This is the overhanging arm of a pipetting robot; 150 are built a year. It rides on a cross rail and carries a needle head that moves fore and aft.

Datum: x 0 on the needle's axis, y 0 at the machine's front, z 0 on top of the rail's carriages.

- Two carriages centred at x −52 and −8, y 338, each with four M3 threads, 20 (x) by 25 (y) apart.
- The head's guide is a 9 mm rail, 190 long, centred on x −31, y 187, with M3 screws every 20 mm.
- The head's body rides above the arm, from z 20 up. Its stem and tube stripper hang beside the arm, from x −11 to the right.
- Its belt runs along x −50, from an idler at y 90 to a motor pulley at y 342. The idler must be adjustable.
- The needle's motor plate takes M4 screws at x −19 and 0, y 369.
- Ahead of y 316 the arm passes a slot, clear from x −60 to 15.
- A bearing plate closes the arm's front at y 79, with M3 screws at x −42 and −24.5, z 5. A dust cover takes an M3 screw in the arm's left side at y 300, z 5.
- The cross belt's clamp hangs under the arm on two 2.9 mm tapping screws from above, at x −62 and −48, y 392.
- On top, the head's belt motor stands on three M3 spacers at x −76, y 324 and 352, and x −25, y 338; its shaft ends 1 mm inside the plate. Two M4 buffers stand at x −31, y 87 and 287, an M3 home sensor at x −31, y 310, and the cover's M3 spacer at x −50, y 281. A cable passes down at x −38, y 300.
- From below, M3 screws hold a circuit board at x −27.5, y 117 and 183, and the needle shield's block at x −30, y 233.
- Piercing pushes the needle up with 44 N at y 141. The arm's own bending and twist may lift it by up to 0.5 mm.

Lift under the piercing force sets the section. I mill a flat plate, 10 mm thick, from aluminium 6061-T6 and anodise it black. All guides then sit on two parallel faces.

The front is a spine from x −58.5 to −21. That fits the slot and passes the head's hanging parts with 10 mm to spare. Behind y 318 the plate widens to a 95 mm saddle over both carriages. From there to y 141 is 177 mm, so the spine lifts 44 × 177³ / (3 × 69,000 × 3,125) = 0.38 mm. Twist adds about 0.05 mm at the needle, 40 mm to the side. That is within the limit even without the steel rail's help.

Carriage screws are sunk 5.5 mm from above, so nothing stands up under the belt. The motor plate's screws come from below and are countersunk. The idler's screw sits in a slot 9 mm long, which tensions the belt.

Tapped holes in the front and left edges take the nose and the cover.

The model, in FreeCAD:

```python
"""Beam."""

import math
import FreeCAD as App
import Part
from FreeCAD import Vector

UP = Vector(0, 0, 1)
DOWN = Vector(0, 0, -1)
RIGHT = Vector(1, 0, 0)
BACK = Vector(0, 1, 0)
CLEAR = {2.5: 2.9, 3: 3.4, 4: 4.5, 5: 5.5}  # clearance holes by thread


def grid(us, vs):
    return [(u, v) for u in us for v in vs]


def row(middle, pitch, count):
    return [middle + (k - (count - 1) / 2) * pitch for k in range(count)]


def mid(pair):
    return (pair[0] + pair[1]) / 2


def span(pair):
    return pair[1] - pair[0]


def about(middle, width):
    return middle - width / 2, middle + width / 2


LEVEL_BOARD_AT, LEVEL_BOARD = (-23.5, 150), (76, 22)
Y_LIMITS = (112, 262)
X_RAIL_Y = 338
X_BLOCKS = (-52, -8)
X_BELT_Y = 395
Y_RAIL_X = -31
Y_BELT_X = -50
Y_PULLEYS = (90, 342)
BEAM_T, SPINE_X, BEAM_Y, SADDLE_X, SADDLE_Y = 10, (-58.5, -21), (79, 398), (-80, 15), 318
COVER_SCREWS = [(-14, 75), (Y_BELT_X, 281)]
COVER_SIDE_SCREW = (300, 5)
NOSE_SCREWS = [(-42, 5), (-24.5, 5)]
Y_MOTOR_POSTS = [(-76, 324), (-76, 352), (-25, 338)]
Z_PLATE_SCREWS = [(-19, 369), (0, 369)]
SHIELD_X = (-38, 18)
SHIELD_T = 3
SHIELD_BLOCK_Y = 228
RAIL_15_ALONG, RAIL_15_ACROSS = 20, 25  # MGN15C
RAIL_9_PITCH, RAIL_9_BLOCK_L = 20, 40  # MGN9H
Y_RAIL = (Y_LIMITS[0] - RAIL_9_BLOCK_L / 2, Y_LIMITS[1] + RAIL_9_BLOCK_L / 2)
Y_RAIL_HOLES = [(Y_RAIL_X, y) for y in row(mid(Y_RAIL), RAIL_9_PITCH, 9)]
X_BLOCK_HOLES = [p for x in X_BLOCKS for p in grid(about(x, RAIL_15_ALONG), about(X_RAIL_Y, RAIL_15_ACROSS))]
BUFFER_D = 10
Y_BUFFERS = [(Y_RAIL_X, Y_RAIL[0] - BUFFER_D / 2), (Y_RAIL_X, Y_RAIL[1] + BUFFER_D / 2)]
X_TEETH = 24
CLAMP_HOLES = [(-7, 4.7), (7, 4.7)]
X_CLAMP_AT = (-55, X_BELT_Y - X_TEETH / math.pi)
X_CLAMP_HOLES = [(X_CLAMP_AT[0] + u, X_CLAMP_AT[1] + v) for u, v in CLAMP_HOLES]
Y_SENSOR_AT = (Y_RAIL_X, 310)


def at_z(points, z):
    return [Vector(x, y, z) for x, y in points]


def at_y(points, y):
    return [Vector(x, y, z) for x, z in points]


def at_x(points, x):
    return [Vector(x, y, z) for y, z in points]


def plate(u, v):
    """A plate of the beam's thickness, between two pairs of sizes."""
    return Part.makeBox(span(u), span(v), BEAM_T, Vector(u[0], v[0], 0))


def slot(point, length, width):
    """A cutter for a slot along y, through the beam."""
    x, y = point
    r = width / 2
    s = length / 2 - r
    a, b = Vector(x + r, y - s, 0), Vector(x + r, y + s, 0)
    c, d = Vector(x - r, y + s, 0), Vector(x - r, y - s, 0)
    outline = Part.Wire([
        Part.LineSegment(a, b).toShape(),
        Part.Arc(b, Vector(x, y + s + r, 0), c).toShape(),
        Part.LineSegment(c, d).toShape(),
        Part.Arc(d, Vector(x, y - s - r, 0), a).toShape(),
    ])
    return Part.Face(outline).extrude(Vector(0, 0, BEAM_T))


def holes(points, way, d, depth):
    """Holes drilled along way. One at a thread's major diameter is tapped."""
    return [Part.makeCylinder(d / 2, depth, p, way) for p in points]


def counterbores(points, way, thread, depth, sunk):
    return holes(points, way, CLEAR[thread], depth) + holes(points, way, {3: 6.5, 4: 8, 5: 10}[thread], sunk)


def countersinks(points, way, thread, depth):
    """For ISO 10642 heads."""
    heads = [Part.makeCone(1.12 * thread, 0, 1.12 * thread, p, way) for p in points]
    return holes(points, way, CLEAR[thread], depth) + heads


LEVEL_BOARD_HOLES = [(x, 4) for x in about(0, LEVEL_BOARD[0] - 10)]
LEVEL_POSTS = [(LEVEL_BOARD_AT[0] - v, LEVEL_BOARD_AT[1] - u) for u, v in LEVEL_BOARD_HOLES]
SHIELD_BLOCK_AT = (SHIELD_X[0] + SHIELD_T + 5, SHIELD_BLOCK_Y + 5)
BEAM_LEAD_AT = (-38, 300)

spine = plate(SPINE_X, BEAM_Y)
saddle = plate(SADDLE_X, (SADDLE_Y, BEAM_Y[1]))
saddle = saddle.makeFillet(3, [e for e in saddle.Edges if e.BoundBox.ZLength > BEAM_T / 2])
beam = spine.fuse(saddle).removeSplitter()
corners = [Vector(x, SADDLE_Y, BEAM_T / 2) for x in SPINE_X]
beam = beam.makeFillet(4.5, [e for e in beam.Edges if any(e.CenterOfMass.distanceToPoint(p) < 0.01 for p in corners)])

cutters = holes(at_z(Y_RAIL_HOLES + Y_MOTOR_POSTS + [COVER_SCREWS[1], Y_SENSOR_AT], 0), UP, 3, BEAM_T)
cutters += holes(at_z(Y_BUFFERS, 0), UP, 4, BEAM_T)
cutters += holes(at_z([(Y_BELT_X, Y_PULLEYS[1]), BEAM_LEAD_AT], 0), UP, 7, BEAM_T)
cutters.append(slot((Y_BELT_X, Y_PULLEYS[0] + 1), 9, CLEAR[3]))  # the idler slides here to tension the belt
cutters += counterbores(at_z(X_BLOCK_HOLES + X_CLAMP_HOLES, BEAM_T), DOWN, 3, BEAM_T, 5.5)
cutters += countersinks(at_z(Z_PLATE_SCREWS, 0), UP, 4, BEAM_T)
cutters += holes(at_z(LEVEL_POSTS + [SHIELD_BLOCK_AT], 0), UP, 3, 7.5)
cutters += holes(at_y(NOSE_SCREWS, BEAM_Y[0]), BACK, 3, 9)
cutters += holes(at_x([COVER_SIDE_SCREW], SPINE_X[0]), RIGHT, 3, 9)

result = beam.cut(cutters).removeSplitter()
Part.show(result)
```
